Several small fittings hang on a welding robot's columns and stands. One part should carry any of them:

- a gas regulator and a 16 kg wire spool, both close against a flat steel wall. The spool's weight acts 80 in front of its foot;
- an emergency stop box, whose middle must stand 160 out from the wall. It may be struck with 500 N, square to its mounting face.

Regulator and spool each have a foot 6 thick, 30 wide and 80 long with rounded ends; the stop box has a flat back of 72 x 130. Each is held through two 6.6 holes 50 apart. Fittings are changed from the front, with no access behind. The column's wall is 8 thick; its inside can hardly be reached once it is welded. Eight go on each machine, 96 a year.

With no access behind, the threads must be in the part, and it must work both flat on a wall and standing out from it. A plain plate welded on does both.

It is laser-cut S235, 200 x 60 x 12, with two M6 threads 50 apart near one end. Laid flat, it is a thick pad for regulator or spool. Welded by its other end, it holds the middle of the stop box 160 from the wall, and that sets its length: 160, plus half the hole pitch, plus 15 to the edge.

A 500 N blow on the box bends it with 500 x 160 / 1,440 = 56 MPa at the wall. The spool's 160 N at 80 mm pulls its upper screw with about 260 N, which is little for M6 in 12 mm of steel. The 60 width leaves 15 on each side of the regulator's or spool's foot.

The model, in CadQuery:

```python
"""Lug. Carries the gas regulator, a stop button or the wire spool."""

import cadquery as cq

LUG, LUG_HOLES = (200, 60, 12), [(35, 0), (85, 0)]


result = (
    cq.Workplane("XY")
    .box(*LUG)
    .pushPoints(LUG_HOLES)
    .circle(6 / 2)
    .cutThruAll()
)
```
